This is what the user holds on a duplex SC plug: pushed, it plugs in; pulled, it unlocks.

Datum x = 0 at its own front when pulled back; it slides 2 mm forward.
- Port, IEC 61754-4: two housings 8.95 x 7.35, 12.7 apart, each with a key on top 1.7 wide. Two hooks a housing need side ways 4.6 high.
- Inner housings, fixed: 5.5 square noses with 1.4 corners cut off, then shoulders at x = -5.3 and bodies 7.0 x 5.5. The hooks close on them at x = -3.1, behind ridges 6.6 across and 2.7 high. Pulling back must lift the hooks over these.
- Rear clasp, fixed: 19.6 x 5.7, front at x = -14.55. Top and bottom centre it has recesses 3.6 wide, 0.55 deep, x = -20.3 to -24.0. A boot starts at x = -25.05.

Cable pull bypasses the part. Neighbouring plugs limit it to 25 wide, 10 high. Flame-retardant, fitted by hand from the front, 200,000 yearly.

Both plugs must unlock at the same moment, so both outer housings and the grip are one moulding in PA6 V0.

Ramps beside each nose do the unlocking. They start 5.1 mm apart, in the cut corners under the hooks' tips, and rise to 7.2 mm. Over the 2 mm stroke they lift the hooks clear of the 6.6 mm ridges. Steps in the bores then meet the inner shoulders and draw the plugs out.

Lugs 3 mm wide under the roof and floor snap into the clasp's recesses. The wide roof bends to let them pass, and their square front faces push the clasp forward when plugging in.

The grip is 22.5 mm wide and 8.2 high, with six grooves 0.3 mm deep for the fingers. Side windows and lug faces are undercuts to a plain mould; here a front slide's fingers pass the rear core and form them. Two small slides sink the side panels.

CAD program (FreeCAD, mm):

```python
"""SC grip."""

import math

import FreeCAD as App
import Part
from FreeCAD import Vector

snug, running = 0.05, 0.1  # play a side: trapped pieces, sliding pieces; also small steps and chamfers
core_draft = 0.5
edge_r, lead = 0.5, 0.3  # rounded edges; chamfers and lead-ins
sc_pitch, sc_nose, sc_nose_l, sc_corner = 12.7, 5.5, 7.3, 1.4
sc_catch = -5.1
ridge_h = 2.7
inner_w = 7.0
inner_l = 16.5
grip_x, stroke = -2.0, 2.0  # it lies pulled back, and slides forward by the stroke
housing_w, housing_h, housing_l, housing_lead = 8.95, 7.35, 12.0, 0.7
grip_w, grip_h, grip_l, grip_r = 22.5, 8.2, 24.0, 0.4
key_w, key_h, key_l, key_x = 1.7, 0.9, 4.6, -7.1
mark_x, mark_y, mark_l, mark_w, mark_step = -10.5, 1.9, 1.0, 2.8, 0.3
grooves, groove_first, groove_pitch, groove_w, groove_depth = 6, -14.6, 1.05, 0.5, 0.3
panel_x, panel_l, panel_h, panel_depth = -22.1, 2.2, 5.6, 0.3
bridge_l, channel_l, channel_h, side_notch_l, side_notch_h = 1.5, 7.0, 4.6, 8.6, 1.8
ramp_toe, entry_toe, entry_l = 5.1, 6.0, 1.2  # across the release ramps' toes, and across the ramps that let the hooks in
lug_x, lug_w, lug_catch = -22.3, 3.0, 0.45  # lugs under the wide roof and floor keep the grip on the rear clasp
grip_stop = -sc_nose_l - grip_x
y_w = 19.6
y_h = 5.7
y_x = -inner_l - snug
pocket_front = y_x - grip_x + running

X, Y, Z = Vector(1, 0, 0), Vector(0, 1, 0), Vector(0, 0, 1)


def both_sides(*corners):
    """An outline that is symmetric about X, from the (x, width) of its corners."""
    return [(x, w / 2) for x, w in corners] + [(x, -w / 2) for x, w in reversed(corners)]


def closed(points):
    return Part.makePolygon(points + points[:1])


def across(x, outline):
    """A closed wire across the X axis, from its (y, z) corners."""
    return closed([Vector(x, y, z) for y, z in outline])


def centred_box(length, width, height, x=0, y=0, z=0):
    return Part.makeBox(length, width, height, Vector(x - length / 2, y - width / 2, z - height / 2))


def plate(outline, height):
    """A plate with its middle on the XY plane."""
    face = Part.Face(closed([Vector(x, y, -height / 2) for x, y in outline]))
    return face.extrude(Vector(0, 0, height))


def with_mirrored(part, normal):
    """The part and its mirror image about the plane through the origin."""
    return part.fuse(part.mirror(Vector(0, 0, 0), normal))


def edges_along(part, direction):
    return [e for e in part.Edges if abs(e.tangentAt(e.FirstParameter).dot(direction)) > 0.99]


def top_edges(part):
    return [e for e in part.Edges if e.BoundBox.ZMin > 1]


def at_both_housings(part):
    """The part, once on the axis of each housing."""
    return part.translated(Vector(0, -sc_pitch / 2, 0)).fuse(part.translated(Vector(0, sc_pitch / 2, 0)))


def drafted_block(outline, height):
    """A block on the XY plane that narrows upwards by the draft; outline(inset) gives its corners."""
    low = [Vector(x, y, 0) for x, y in outline(0)]
    high = [Vector(x, y, height) for x, y in outline(height * math.tan(math.radians(core_draft)))]
    faces = [Part.Face(closed(low)), Part.Face(closed(high))]
    for a, b, c, d in zip(low, low[1:] + low[:1], high[1:] + high[:1], high):
        faces.append(Part.Face(closed([a, b, c, d])))
    return Part.makeSolid(Part.makeShell(faces))


def drafted_room(x, length, width, height, draft=core_draft):
    """A rectangular room that starts at x and widens by the draft along its length."""
    growth = 2 * abs(length) * math.tan(math.radians(draft))
    start = both_sides((-width / 2, height), (width / 2, height))
    end = both_sides((-(width + growth) / 2, height + growth), ((width + growth) / 2, height + growth))
    return Part.makeLoft([across(x, start), across(x + length, end)], True)


def sc_nose_outline(play=0, growth=0):
    """Its corners are cut away, so that the grip's ramps reach under the adapter's hooks."""
    half = sc_nose / 2 + play + growth
    flat = half - (sc_corner + play / 2 + growth * (2 - math.sqrt(2)))
    return [
        (half, -flat), (half, flat), (flat, half), (-flat, half),
        (-half, flat), (-half, -flat), (-flat, -half), (flat, -half),
    ]


def grip_bore():
    """Rooms for the two inner housings and the rear clasp, with the side windows and release ramps, from the rear."""
    wide = inner_w + 2 * running
    nose = Part.makeLoft([
        across(0, sc_nose_outline(running)),
        across(grip_stop, sc_nose_outline(running, -grip_stop * math.tan(math.radians(core_draft)))),
    ], True)
    room = drafted_room(grip_stop, pocket_front - grip_stop, wide, sc_nose + 3 * running, core_draft / 2)
    windows = centred_box(-grip_stop - bridge_l, wide, ridge_h + 2 * running, x=(grip_stop - bridge_l) / 2)
    # ramps that start under the tips of the adapter's hooks, and lift them over the ridges within the stroke
    ramps = with_mirrored(
        plate([(sc_catch + stroke, wide / 2), (grip_stop, wide / 2), (grip_stop, ramp_toe / 2)], channel_h), Y
    )
    one = nose.fuse(room).fuse(windows).fuse(ramps).removeSplitter()
    pocket = drafted_room(pocket_front, -grip_l - pocket_front, y_w + 4 * running, y_h + 2 * running)
    return at_both_housings(one).fuse(pocket).removeSplitter()


def grip_channels():
    """Ways for the adapter's hooks along both sides of each housing; each starts with a ramp and ends in a notch."""
    wide = inner_w + 2 * running
    ways = []
    for height, length in (channel_h, channel_l), (side_notch_h, side_notch_l):
        ways.append(plate([
            (0, entry_toe / 2),
            (-entry_l, wide / 2),
            (-length, wide / 2),
            (-length, housing_w / 2),
            (0, housing_w / 2),
        ], height))
    one = ways[0].fuse(ways[1]).removeSplitter()
    return at_both_housings(with_mirrored(one, Y))


def lug_way():
    """Opening between the two housings, back to the square faces of the lugs."""
    return drafted_room(lug_x, -lug_x, lug_w, y_h + 4 * running)


def housing_outline(inset):
    shift = inset * math.tan(math.pi / 8)  # along the sides, at the corners of 45 degrees
    return both_sides(
        (-housing_l - edge_r + inset, housing_w - 2 * inset),
        (-housing_lead - shift, housing_w - 2 * inset),
        (-inset, housing_w - 2 * housing_lead - 2 * shift),
    )


def grip_outline(inset):
    return both_sides(
        (-grip_l + inset, grip_w - 2 * inset),
        (-housing_l - inset, grip_w - 2 * inset),
    )


housing = drafted_block(housing_outline, housing_h / 2)
housing = housing.makeChamfer(lead, [e for e in top_edges(housing) if e.CenterOfMass.x > -housing_l])

grip = drafted_block(grip_outline, grip_h / 2)
grip = grip.makeFillet(grip_r, top_edges(grip))
grip = grip.fuse(at_both_housings(housing)).removeSplitter()
grip = with_mirrored(grip, Z).removeSplitter()

core = centred_box(groove_w, grip_w - 2 * groove_depth, grip_h - 2 * groove_depth)
core = core.makeFillet(edge_r, edges_along(core, X))
groove = centred_box(groove_w, 2 * grip_w, 2 * grip_h).cut(core)
for k in range(grooves):
    grip = grip.cut(groove.translated(Vector(groove_first - k * groove_pitch, 0, 0)))

key = centred_box(key_l, key_w, key_h, x=key_x, z=(housing_h + key_h) / 2)
keys = at_both_housings(key.makeFillet(edge_r, edges_along(key, Z)))
sight_slots = with_mirrored(
    centred_box(mark_l, mark_w, housing_h / 2, mark_x, sc_pitch / 2 + mark_y, housing_h / 2), Y
)
# a step from each slot to the outer edge
step_l = housing_l + mark_x + mark_l / 2
steps = with_mirrored(
    centred_box(
        step_l,
        housing_w - 2 * mark_y - mark_w,
        2 * mark_step,
        -housing_l + step_l / 2,
        (sc_pitch + housing_w) / 2,
        housing_h / 2,
    ),
    Y,
)
panels = with_mirrored(centred_box(panel_l, 2 * panel_depth, panel_h, panel_x, grip_w / 2), Y)

roof, tip = y_h / 2 + 2 * running, y_h / 2 - lug_catch
lug = Part.Face(closed([
    Vector(x, -lug_w / 2, z) for x, z in [
        (lug_x, roof + running),
        (-grip_l, roof + running),
        (-grip_l, roof),
        (lug_x - lead, tip),
        (lug_x, tip),
    ]
])).extrude(Vector(0, lug_w, 0))
lugs = with_mirrored(lug, Z)

grip = grip.fuse(keys).removeSplitter()
for room in sight_slots, steps, panels, grip_bore(), grip_channels(), lug_way():
    grip = grip.cut(room).removeSplitter()
grip = grip.fuse(lugs).removeSplitter()

result = grip
Part.show(result)
```
